Two carbon strips, 10 mm wide and 3 mm thick, carry the bending of a drone's wing, and this web keeps them apart and passes the shear between them. It runs from 196 to 1,425 mm from the aircraft's middle, at 40% of the chord. The free height between the strips falls evenly from 34 to 16 mm. Ribs 3 mm thick cross it at 204, 360, 506.5, 529.5, 582, 705, 970 and 1,200 mm. They are in place first, each with a slot open at the top down to 0.1 mm below half height. At 3.8 g the shear is about 450 N inboard of 500 mm, 250 N at 582 mm and 140 N at 970 mm. As far as 960 mm a second web, 3 mm thick, shares it. Two webs an aircraft make 300 a year. The wing sees 55 °C.

The web works in shear along its whole length and must grow almost as little with heat as the carbon strips. Plywood does both, and 3 mm gives the strips an edge to bond to. It is routed flat, 1,231 mm long, tapering from 33.7 to 15.9 mm deep.

Eight slots 3.5 mm wide are open at the bottom and reach 0.1 mm above half height, which leaves 0.2 mm between their ends and the ribs'. They half-lap with the ribs, so the web drops in from above. A 2 mm cutter leaves their closed corners round, and these would catch the rib's edges before the 0.2 mm gap closes, so they are filed square. At the 970 mm rib about 33 mm² remains above the slot, and 140 N gives 4 MPa. At 360 mm there are two webs with 47 mm² each, and 450 N gives about 5 MPa.

Outboard of 970 mm the shear keeps falling, so eleven windows lighten the web. Each is 22 mm long and half the web's depth. The first also leaves about 33 mm², so its shear is about 4 MPa too. The bridges above and below it also bend: 70 N on each, 8 mm from the window's middle, is 560 N mm. The carbon strip bonded to each bridge takes most of that and leaves the plywood about 6 MPa, well below the 30 MPa or so that it bears. The windows keep clear of the rib at 1,200 mm.

The model, in build123d:

```python
"""Spar web.

In the finished piece x runs along the web from its inner end, 196 mm from the aircraft's middle, y is the height above the ground, and z = 0 is the middle of the thickness.
"""

import math
from bisect import bisect
from build123d import *

WING_WALL = 0.8
PLY = 3
WING_BACK = ((0, 0), (0, 0.06), (0.2, 0.115), (0.5, 0.1), (0.72, 0.056))
WING_BELLY = ((0, 0), (0, -0.02), (0.04, -0.0336), (0.1, -0.0315), (0.2, -0.028))
WING_FOIL = (WING_BACK, WING_BELLY, 2, WING_WALL)
ROOT_X, WING_END_X = 134, 1435
WING = [(ROOT_X, 933, 294, 367), (WING_END_X, 909, 305, 198)]
WING_RIB_X = {"pin": 204, "inner": 360, "inner boom": 506.5, "outer boom": 529.5, "stop": 582, "servo": 705, "middle": 970, "outer": 1200, "end": 1433.5}
SPAR_AT, SPAR_X, SPAR_CAP = 0.4, (196, 1425), (10, 3)  # share of the chord, span, carbon cap
WEB_EYE = 22


def sin(angle):
    return math.sin(math.radians(angle))


def cos(angle):
    return math.cos(math.radians(angle))


def spread(a, b, count):
    return [a + (b - a) * k / (count - 1) for k in range(count)]


def through(rows, s):
    """The row at station s, on curves that pass through the given rows and never overshoot them."""
    k = min(max(bisect([r[0] for r in rows], s) - 1, 0), len(rows) - 2)
    rate = lambda i: [(v - u) / (rows[i + 1][0] - rows[i][0]) for u, v in zip(rows[i][1:], rows[i + 1][1:])]
    slope = lambda i: [2 * p * q / (p + q) if p * q > 0 else 0 for p, q in zip(rate(max(i - 1, 0)), rate(min(i, len(rows) - 2)))]
    h = rows[k + 1][0] - rows[k][0]
    t = (s - rows[k][0]) / h
    if not 0 <= t <= 1:
        return [a + t * h * p for a, p in zip(rows[k][1:], rate(k))]
    return [(1 + 2 * t) * (1 - t) ** 2 * a + t * (1 - t) ** 2 * h * p + t * t * (3 - 2 * t) * b + t * t * (t - 1) * h * q
            for a, b, p, q in zip(rows[k][1:], rows[k + 1][1:], slope(k), slope(k + 1))]


def bezier(points, t):
    while len(points) > 1:
        points = [(a + (c - a) * t, b + (d - b) * t) for (a, b), (c, d) in zip(points, points[1:])]
    return points[0]


def foil_point(control, chord, grow, t):
    """On the curved part of one side of an aerofoil, grown outward: aft of the trailing edge, and up."""
    (u, h), (u0, h0), (u1, h1) = bezier(control, t), bezier(control[:-1], t), bezier(control[1:], t)
    out = grow * math.copysign(1, control[1][1]) / math.hypot(u1 - u0, h1 - h0)
    return ((u - 1) * chord - out * (h1 - h0), h * chord + out * (u1 - u0))


def foil_share(control, share):
    """How far along its curve a side is at that share of the chord."""
    return through([(bezier(control, t)[0], t) for t in spread(0, 1, 81)], share)[0]


def foil_side(control, chord, grow, short=0.0, start=0.0):
    """One side of an aerofoil, from that share of the chord to short of the trailing edge."""
    points = [foil_point(control, chord, grow, t) for t in spread(start and foil_share(control, start), 1, 15)]
    (d, h), slope = points[-1], control[-1][1] / (1 - control[-1][0])
    step, rest = d - points[-2][0], -short - d
    ahead = [rest * t ** max(1, math.log(rest / step, 6)) for t in spread(0, 1, 7)[1:]]
    return points + [(d + a, h - slope * a) for a in ahead]


def on_station(station, foil, point, roll=0.0):
    (x, y, z, _), (d, h) = station, point
    up = h * cos(foil[2]) - d * sin(foil[2])
    return Vector(x - up * sin(roll), y + d * cos(foil[2]) + h * sin(foil[2]), z + up * cos(roll))


def foil_height(control, chord, d, grow):
    return through(foil_side(control, chord, grow), d)[0]


def skin_point(station, foil, side, d, grow):
    """On the back (side 1) or belly (-1) of a station, d aft of the trailing edge."""
    return on_station(station, foil, (d, foil_height(foil[side < 0], station[3], d, grow)))


def wing_at(x):
    return (x, *through(WING, x))


def spar_point(x, side, inset=0.0, share=SPAR_AT):
    station = wing_at(x)
    d = (share - 1) * station[3]
    return Vector(x, station[1] + d, skin_point(station, WING_FOIL, side, d, -inset).Z)


def web_run(share):
    return Vector(*tuple(spar_point(SPAR_X[1], 1, 0, share) - spar_point(SPAR_X[0], 1, 0, share))[:2], 0)


def outline(points, r=0.0):
    face = Face(Wire.make_polygon([Vector(p) for p in points]))
    return face.fillet_2d(r, face.vertices()) if r else face


def window(x, y, r=0.0):
    return outline([(x[0], y[0]), (x[1], y[0]), (x[1], y[1]), (x[0], y[1])], r)


def about(centre, size):
    return (centre - size / 2, centre + size / 2)


def plate(shape, t, holes=(), tabs=()):
    """A flat piece, t thick about z = 0."""
    with BuildPart() as piece:
        with BuildSketch():
            add(shape)
            for tab in tabs:
                add(tab)
            for hole in holes:
                add(hole, mode=Mode.SUBTRACT)
        extrude(amount=t / 2, both=True)
    return piece.part


share = SPAR_AT
span = SPAR_X
t = PLY
insets = (SPAR_CAP[1] + 0.15, SPAR_CAP[1] + 0.15)
light_from = WING_RIB_X["middle"]

along = lambda x: (x - SPAR_X[0]) * web_run(share).length / web_run(share).X
z = lambda x, side, inset=0.0: spar_point(x, side, inset, share).Z
middle, depth = (lambda x: (z(x, 1) + z(x, -1)) / 2), (lambda x: z(x, 1, insets[0]) - z(x, -1, insets[1]))
shape = outline([(along(x), z(x, side, insets[side < 0])) for x, side in zip((*span, *span[::-1]), (-1, -1, 1, 1))])
laps = [x for x in WING_RIB_X.values() if span[0] < x < span[1]]
eyes = [x for x in range(max(span[0], light_from) + WEB_EYE, span[1] - WEB_EYE, WEB_EYE + 10) if all(abs(x - lap) > WEB_EYE / 2 + 8 for lap in laps)]
holes = [window(about(along(x), WEB_EYE), about(middle(x), depth(x) / 2), depth(x) / 4 - 0.1) for x in eyes]

result = plate(shape, t, holes + [window(about(along(x), PLY + 0.5), (280, middle(x) + 0.1)) for x in laps])
```
